This fitting joins the customer's vacuum line to the housing of a rotary vane pump.
- Top: KF25 flange to ISO 2861, facing up. Keep 9 mm below its face clear for the clamp.
- Housing port, measured down from its flat seat: the seat is 44 mm across. A recess 33.5 mm wide and 2 mm deep holds an O-ring of 26.5 × 2.65 mm. A G3/4 thread runs from 4 to 17 mm.
- A loose strainer, 24.4 mm across and 5.9 mm high, stands on a ledge 20 mm down. Its rim is 1.5 mm wide. It must not lift, and must come out once the fitting is off.
- At least 28 m³/h of air, sometimes wet. The pump, which sweeps 32 m³/h, draws down to 0.001 mbar, where its flow falls to nothing.
- Fitted and removed with an ordinary spanner.
- Make 3,000 a year.

Wet gas and a pressure of 0.001 mbar rule out paint and plating, which could flake or give off gas. The flange is stainless steel 303, which cuts freely. Apart from the spanner flats it is round, so it is turned from bar.

The bore is 20 mm. The G3/4 thread's root is 24.1 mm, which leaves a wall of 2 mm; a bore of 24 mm would leave almost nothing. At 28 m³/h the gas moves at 0.00778 / 0.000314 = 25 m/s. Near 0.001 mbar the bore throttles: 29.5 mm long, it passes at most about 55 m³/h there, which would cut even the pump's full 32 m³/h to 1 / (1/55 + 1/32) = 20 m³/h. At 0.001 mbar the pump itself moves hardly any air, but at 0.01 mbar it could still move 32 × (1 − 0.001 / 0.01) = 29 m³/h. The bore passes about 65 m³/h there, and leaves 1 / (1/65 + 1/29) = 20 m³/h. At 0.1 mbar it passes about 220 m³/h, and leaves 1 / (1/220 + 1/32) = 28 m³/h. So the fitting gives the 28 m³/h only from about 0.1 mbar up. A customer who needs as much at lower pressures must have a larger pump with a wider inlet.

The stem reaches 13.5 mm below the seat, and the strainer's top lies at 14.1 mm. Ledge and stem may each be 0.2 mm out, so a stem of 14 mm could meet the strainer 0.3 mm early, and crush it or hold the collar off its seat. At 13.5 mm the strainer has 0.2 to 1 mm of play, and still cannot leave its place.

A 43 mm collar lands on the seat and squeezes the O-ring to 2 mm, about a quarter. Two flats 36 mm apart take a spanner and still cover the seal's recess by 1.25 mm.

The face stands 18.5 mm above the seat and the collar is 8.5 mm high. That leaves 10 mm for the clamp.

CAD program (build123d, mm):

```python
"""Inlet flange."""

from math import radians, tan
from build123d import *

ON = (Align.CENTER, Align.CENTER, Align.MIN)
CUT = Mode.SUBTRACT
G34 = 26.44
KF_D, KF_RIM, KF_RECESS, KF_DEPTH, KF_NECK, KF_TAPER = 40, 3, 26.2, 2.5, 28, 15  # ISO 2861 KF25
INLET_H, INLET_BORE, INLET_STEM, COLLAR_D, COLLAR_H, COLLAR_FLATS = 18.5, 20, 13.5, 43, 8.5, 36
KF_BACK = INLET_H - KF_RIM - (KF_D - KF_NECK) / 2 * tan(radians(KF_TAPER))

with BuildPart() as flange:
    with BuildSketch(Plane.XZ):
        Polygon((INLET_BORE / 2, -INLET_STEM), (G34 / 2 - 1.2, -INLET_STEM), (G34 / 2, 1.2 - INLET_STEM), (G34 / 2, 0), (COLLAR_D / 2, 0),
                (COLLAR_D / 2, COLLAR_H), (KF_NECK / 2, COLLAR_H), (KF_NECK / 2, KF_BACK), (KF_D / 2, INLET_H - KF_RIM), (KF_D / 2, INLET_H),
                (KF_RECESS / 2, INLET_H), (KF_RECESS / 2, INLET_H - KF_DEPTH), (INLET_BORE / 2, INLET_H - KF_DEPTH), align=None)
    revolve(axis=Axis.Z)
    with GridLocations(1, COLLAR_FLATS + 10, 1, 2):
        Box(COLLAR_D, 10, COLLAR_H, align=ON, mode=CUT)

result = flange.part
```
